- Carries two finger modules of a food gripper and lets each be set by hand along x. Datum: plate centre.
- Above it is a post, 24 mm over its flats, with M4 threads at y = ±8 mm. Its 4 mm dowels at x = ±8 mm stand 3 mm proud.
- Each module, 40 mm wide in y, hangs below. A tongue 10 mm wide and 2.5 mm high runs from 15 mm inboard to 3 mm outboard of the module's centre. A 10 mm round neck follows at 8.5 mm outboard.
- The neck's flange sits 3.82 mm above the module's top and must not be clamped.
- A 17 mm washer clamps the module from above, 8.5 mm inboard of its centre.
- Module centres must reach at least 35 to 65 mm from the datum.
- A 200 N downward knock at a module's centre must not bend the plate permanently; 800 a year.

The plate must be thicker than the 2.5 mm tongue. Strength settles the rest. The weakest section crosses both screw holes and is 40 - 2 × 4.5 = 31 mm wide. The knock counts at the slots' outer ends, where a module sits at 75 mm. There a 3 mm sheet would see 323 MPa, above 6061-T6's yield of about 240. A 4 mm sheet, which is a stock thickness, sees 6 × 200 × 75 / (31 × 4²) = 181 MPa.

The 3.82 mm neck is too short for this plate: its flange would be clamped. A plate of 3.42 mm would clear that flange by 0.4 mm, but it would see 248 MPa, 8 above yield, and is not a stock thickness. So the module's designer is asked to lengthen the neck from 3.82 to 4.4 mm, which keeps the flange 0.4 mm clear of the 4 mm plate. Modules with the shorter neck don't fit it.

A flat outline with two slots suits laser cutting, with no tooling. The slots are 10.4 mm wide, so the 10 mm tongue still slides after cutting tolerance. They run from 15 to 88.5 mm, which lets module centres travel from 30 to 75 mm, and their ends act as stops.

At 190 mm long, the plate keeps 6.5 mm of metal beyond each slot. Its 40 mm width matches the modules. The dowel holes are drilled to 4.1 mm because they set the position.

The model, in FreeCAD:

```python
"""Plate. Origin: the middle of the underside."""

import FreeCAD as App
import Part
from FreeCAD import Vector

EDGE = 0.4  # broken edges and lead-ins
CLEAR = {4: 4.5, 5: 5.5, 6: 6.6}  # clearance holes, ISO 273
DOWEL_D = 4
DOWEL_SLIP = 0.1
FOOT_R = 8  # screws across the plate, dowels along it
PLATE_L, PLATE_W, PLATE_R = 190, 40, 10
PLATE_T = 4  # stock sheet; needs a 4.4 mm neck on the module
SLOT_W, SLOT_FROM = 10.4, 15  # 0.4 of play outlasts the laser's tolerance
SLOT_TO = 88.5
FOOT_SCREWS = [(0, FOOT_R), (0, -FOOT_R)]
FOOT_DOWELS = [(FOOT_R, 0), (-FOOT_R, 0)]


def plain_hole(d, depth):
    """A hole down from z = 0 as a solid, with a lead-in at the top."""
    wall = Part.makeCylinder(d / 2, depth - EDGE, Vector(0, 0, -depth))
    lead_in = Part.makeCone(d / 2, d / 2 + EDGE, EDGE, Vector(0, 0, -EDGE))
    return wall.fuse(lead_in)


def slot(x_from, x_to, width, height):
    """A slot along x as a solid, up from z = 0, between its outermost points."""
    r = width / 2
    x1, x2 = x_from + r, x_to - r
    wire = Part.Wire([
        Part.LineSegment(Vector(x1, -r, 0), Vector(x2, -r, 0)).toShape(),
        Part.Arc(Vector(x2, -r, 0), Vector(x_to, 0, 0), Vector(x2, r, 0)).toShape(),
        Part.LineSegment(Vector(x2, r, 0), Vector(x1, r, 0)).toShape(),
        Part.Arc(Vector(x1, r, 0), Vector(x_from, 0, 0), Vector(x1, -r, 0)).toShape(),
    ])
    return Part.Face(wire).extrude(Vector(0, 0, height))


plate = Part.makeBox(PLATE_L, PLATE_W, PLATE_T, Vector(-PLATE_L / 2, -PLATE_W / 2, 0))
corners = [e for e in plate.Edges if e.BoundBox.ZLength > PLATE_T / 2]
plate = plate.makeFillet(PLATE_R, corners)

cuts = [
    slot(SLOT_FROM, SLOT_TO, SLOT_W, PLATE_T),
    slot(-SLOT_TO, -SLOT_FROM, SLOT_W, PLATE_T),
]
for x, y in FOOT_SCREWS:
    cuts.append(Part.makeCylinder(CLEAR[4] / 2, PLATE_T, Vector(x, y, 0)))
for x, y in FOOT_DOWELS:
    cuts.append(plain_hole(DOWEL_D + DOWEL_SLIP, PLATE_T).translated(Vector(x, y, PLATE_T)))

result = plate.cut(cuts).removeSplitter()
Part.show(result)
```
